- Tread for the wheels of a rail shuttle, on a finished aluminium hub.
- Datum: the hub's inner face, plus outward.
- Hub: 88 mm in diameter, from 0 to 30. Its outer face has a recess for a cap, 79.6 mm across at the mouth.
- Rolling diameter 100 mm, since the axle lies 50 mm above the rail.
- The galvanised steel rail is flat from 7 to 45.
- Load per wheel: 450 N at 5 m/s, 600 N standing. Driven wheels also pass on about 200 N of traction.
- Friction on dry steel should be 0.5 or better.
- Room: up to 40 outward.
- -5 to 40 °C, dusty. 2,400 a year.

Traction and wear both point to polyurethane, and at 2,400 a year I can injection-mould TPU straight onto the hub. The hub is blasted and primed first, so the tread is bonded and can't creep round. The bond has plenty in hand: 200 N at the tread is 227 N at the hub, over some 8,300 mm², which is 0.03 MPa.

Hub and rolling diameter leave a tread 6 mm thick. It is 33 mm wide, of which about 23 mm bears on the flat of the rail.

The outer 3 mm wrap over the hub's face, down to the mouth of the cap's recess. A knock from the side then meets polyurethane and not the aluminium rim, and the bond gains a second face. Both edges of the tread are rounded 3 mm, so that they don't chip at rail joints.

The friction on a dusty rail still has to be measured.

CAD program (CadQuery, mm):

```python
"""Tyre."""

import cadquery as cq

WHEEL_D = 100
WHEEL_W = 33
TYRE_EDGE_R = 3
HUB_D = 88
HUB_W = 30
CAP_D = 78

tyre = (
    cq.Workplane("XZ")
    .moveTo(HUB_D / 2, 0)
    .lineTo(WHEEL_D / 2 - TYRE_EDGE_R, 0)
    .tangentArcPoint((WHEEL_D / 2, TYRE_EDGE_R), relative=False)
    .lineTo(WHEEL_D / 2, WHEEL_W - TYRE_EDGE_R)
    .tangentArcPoint((WHEEL_D / 2 - TYRE_EDGE_R, WHEEL_W), relative=False)
    .lineTo(CAP_D / 2 + 0.8, WHEEL_W)
    .lineTo(CAP_D / 2 + 0.8, HUB_W)
    .lineTo(HUB_D / 2, HUB_W)
    .close()
    .revolve(360, (0, 0, 0), (0, 1, 0))
)

result = tyre
```
